A show quadcopter stands on two of these, one pair a year, and they must pass for sticks of solid chocolate. Each joins two upright brown PVC posts 144 mm apart and 16 mm in diameter, whose end faces are 12 mm above the floor and carry central pins 7.9 mm in diameter and 5.5 mm long; from 16.1 mm above the floor each post widens to 20 mm, so nothing may stand higher there. A hard landing can put 60 N anywhere between the posts, and the runner should reach at least 15 mm beyond each post so that the aircraft doesn't tip on its nose.

Plain 16 mm brown PVC rod has the right look, fits under the widened posts with 0.1 mm to spare, and can be cemented to them. It is sawn to 196 mm, which reaches 18 mm past each post, against the 15 mm asked for. The ends are turned to a 2 mm radius.

Two seats are milled 4 mm above the rod's axis, which puts the post ends 12 mm above the floor. Each is cut with a 16.2 mm round outline, so its end walls clear the post by 0.1 mm. An 8 mm socket, 6 mm deep, takes the pin with room for cement, and locates the post, as the pin has only 0.05 mm all round.

The seat is the weakest section, at about 170 mm³. If the posts hold the rod fast, 60 N a third of the way along, the worst place, gives 60 x 144 x 4/27 / 170 = 8 N/mm² there, and PVC carries about 50.

The model, in FreeCAD:

```python
"""Skid."""

import FreeCAD as App
import Part
from FreeCAD import Vector

ROD_D, SKID_L, SKID_END_R = 16, 196, 2
POST_XY = 72
SEAT_D, SEAT_Z = 16.2, 4  # flat seat of a post, above the skid's axis
SKID_SOCKET_D, SKID_SOCKET_H = 8, 6


def make_skid():
    skid = Part.makeCylinder(ROD_D / 2, SKID_L, Vector(0, 0, -SKID_L / 2))
    skid = skid.rotated(Vector(0, 0, 0), Vector(0, 1, 0), 90)
    skid = skid.makeFillet(SKID_END_R, [e for e in skid.Edges if isinstance(e.Curve, Part.Circle)])
    for x in (POST_XY, -POST_XY):
        skid = skid.cut(Part.makeCylinder(SEAT_D / 2, ROD_D, Vector(x, 0, SEAT_Z)))
        skid = skid.cut(Part.makeCylinder(SKID_SOCKET_D / 2, SKID_SOCKET_H, Vector(x, 0, SEAT_Z - SKID_SOCKET_H)))
    return skid


result = make_skid()
Part.show(result)
```
